Two of these close round the spindle that carries a magnifier's head, and hold both its tilt and its roll by friction. Measure from the axis of an M6 carriage bolt that clamps them with 1,300 N between steel plates, whose inner faces lie 11 mm either side of the mid-plane. Its wing nut presses on disc springs, whose 0.45 mm of travel follows the wear. The bolt's 6.5 mm square neck reaches 3.1 mm inside one plate. The 15 mm spindle crosses 8 mm below the bolt. It has 60 degree vee grooves 12.75 mm to each side, 10.6 mm in diameter and 2 mm wide at the root, and between them a waist 9.5 mm thick and 18 mm long. A 4 mm pin stands 3 mm out of it, 18 mm behind the bolt, and has to be stopped after 132 degrees of roll each way. The plates, 1.52 mm thick, have a 4.4 mm curved slot at 13 mm radius above the bolt to limit tilt. Wear must not slacken the grip. That makes 40,000 a year.

Friction, wear and a complex seat point to a moulding, and 1,300 N points to glass-filled nylon, PA6-GF30. One mould makes both halves: a dowel on one side of the bolt and a socket on the other fit together when a half is turned over.

The halves touch only at a heel above the bolt. Round the spindle each stands back 0.5 mm, so the halves can keep closing on it as they wear. The seat clears the spindle by 0.3 mm except on the flanks of the vees, where wedging doubles the force.

A 19 mm land, raised 0.5 mm, rubs on the plate at a known radius. Behind it a 3.5 mm floor, 4 mm with the land, and two 3.8 mm ribs carry the force to the seat and the heel; the rest is cored out.

A 9.6 mm counterbore clears the bolt's square. A 3.9 mm peg runs in the plate's slot, and shoulders beside the 30 mm wide lower part stop the spindle's pin.

The part in CadQuery (millimetres):

```python
"""Half bearing."""

from math import radians, sqrt, tan
import cadquery as cq

SPINDLE_D, SPINDLE_L, SPINDLE_DROP, SPINDLE_TAIL, WAIST_D, WAIST_L = 15, 58, 8, 22, 9.5, 18
VEE_X, VEE_D, VEE_ROOT, VEE_ANGLE, SEAT_PLAY = 12.75, 10.6, 2, 60, 0.3
EYE_FRONT = 8
HALF_R, HALF_W, HALF_DEEP, HALF_SHOULDER, HALF_WALL, HALF_GAP = 19.5, 30, 18.5, 0.3, 3, 0.5
HALF_FLOOR, HALF_RIB, HALF_RIB_X = 4, 3.8, 7  # floor and ribs carry the wing nut's force from the land to the rings and the heel
LAND_D, LAND_H, SQUARE_ROOM_D, SQUARE_ROOM_DEEP = 19, 0.5, 9.6, 3.3  # room for the largest square of DIN 603 M6, 6.48 x 4.6
DOWEL_AT, DOWEL_D, DOWEL_L = 7.5, 2.5, 3  # a dowel and a socket key the two halves to each other
PEG_D = 4
PEG_R = 13
BOLT_HOLE = 6.4
GAP = 22
PLATE_T = 1.52
PLATE_OUT = GAP / 2 + PLATE_T


def pegs(points, diameter, start, end, draft=0.6):
    """Drafted round bosses or holes, narrowest at start."""
    height = abs(end - start)
    cone = cq.Solid.makeCone(
        diameter / 2,
        diameter / 2 + height * radians(draft),
        height,
        cq.Vector(0, 0, start),
        cq.Vector(0, 0, end - start),
    )
    return cq.Workplane("XY").pushPoints(points).eachpoint(lambda loc: cone.moved(loc), True)


def ribs(places, length, width, start, end, draft=0.6):
    """Drafted ribs or pockets along y, narrowest at start; a place is (x, y)."""
    grow = 2 * abs(end - start) * radians(draft)
    rib = (
        cq.Workplane("XY", origin=(0, 0, end))
        .rect(width + grow, length + grow)
        .workplane(offset=start - end)
        .rect(width, length)
        .loft(ruled=True)
        .val()
    )
    return cq.Workplane("XY").pushPoints(places).eachpoint(lambda loc: rib.moved(loc), True)


def vee_half(radius):
    """Half the width of a vee groove."""
    return VEE_ROOT / 2 + (radius - VEE_D / 2) * tan(radians(VEE_ANGLE / 2))


def journal(play=0):
    """The spindle as turned, or its seat, which stands off it everywhere but on the flanks of the vees."""
    r, root = SPINDLE_D / 2 + play, VEE_D / 2 + play
    waist_r, waist_x = WAIST_D / 2 + play, WAIST_L / 2 - play
    tail, front = -SPINDLE_TAIL, SPINDLE_L + EYE_FRONT
    vee = [(-vee_half(r), r), (-vee_half(root), root), (vee_half(root), root), (vee_half(r), r)]
    profile = [
        (tail, 0),
        (tail, r - 1),
        (tail + 1, r),
        *[(x - VEE_X, y) for x, y in vee],
        (-waist_x, r),
        (-waist_x, waist_r),
        (waist_x, waist_r),
        (waist_x, r),
        *[(x + VEE_X, y) for x, y in vee],
        (front - 1, r),
        (front, r - 1),
        (front, 0),
    ]
    return cq.Workplane("XY").polyline(profile).close().revolve(360, (0, 0, 0), (1, 0, 0))


def half_outline(inset, z):
    """Round above the bolt, square round the spindle; the shoulders between stop the roll."""
    r, shoulder = HALF_R - inset, HALF_SHOULDER + inset
    x = sqrt(r**2 - shoulder**2)
    w, bottom = HALF_W / 2 - inset, inset - HALF_DEEP
    corner = HALF_WALL + 1 - inset
    return (
        cq.Workplane("XY", origin=(0, 0, z))
        .moveTo(x, shoulder)
        .threePointArc((0, r), (-x, shoulder))
        .lineTo(-w, shoulder)
        .lineTo(-w, bottom + corner)
        .tangentArcPoint((-w + corner, bottom), relative=False)
        .lineTo(w - corner, bottom)
        .tangentArcPoint((w, bottom + corner), relative=False)
        .lineTo(w, shoulder)
        .close()
        .val()
    )


def make_half_bearing():
    floor, back = GAP / 2 - HALF_FLOOR, GAP / 2 - LAND_H
    outside = cq.Solid.makeLoft([half_outline(0, 0), half_outline(0.2, back)], True)
    inside = cq.Solid.makeLoft([half_outline(HALF_WALL - 0.4, 0), half_outline(HALF_WALL - 0.2, floor)], True)
    # the halves meet at a heel and stand apart round the spindle
    gap = (
        cq.Workplane("XY")
        .box(3 * HALF_R, 2 * HALF_R, HALF_GAP, centered=(True, False, False))
        .translate((0, PEG_R - 2 * HALF_R, 0))
    )
    return (
        cq.Workplane(obj=outside)
        .cut(cq.Workplane(obj=inside))
        .cut(gap)
        .union(pegs([(0, 0)], LAND_D, GAP / 2, back, draft=10))
        .union(pegs([(0, 0)], SQUARE_ROOM_D + 3.6, floor - 2, floor))
        .union(ribs([(x, 0) for x in (HALF_RIB_X, -HALF_RIB_X)], 33, HALF_RIB, HALF_GAP, floor))
        .union(ribs([(s * (VEE_X - 0.7), -SPINDLE_DROP) for s in (1, -1)], 18, 3, HALF_GAP, floor))
        .union(pegs([(DOWEL_AT, DOWEL_AT)], DOWEL_D, -DOWEL_L, floor, draft=0.5))
        .union(pegs([(-DOWEL_AT, DOWEL_AT)], DOWEL_D + 2.8, HALF_GAP, floor))
        .cut(pegs([(-DOWEL_AT, DOWEL_AT)], DOWEL_D + 0.05, floor - 1, HALF_GAP, draft=0.5))
        .cut(journal(SEAT_PLAY).translate((0, -SPINDLE_DROP, 0)))
        .cut(pegs([(0, 0)], BOLT_HOLE, GAP / 2, 0))
        .cut(pegs([(0, 0)], SQUARE_ROOM_D, GAP / 2 - SQUARE_ROOM_DEEP, GAP / 2))
        .union(pegs([(0, PEG_R)], PEG_D - 0.1, PLATE_OUT - 0.1, back, draft=2))
    )


result = make_half_bearing()
```
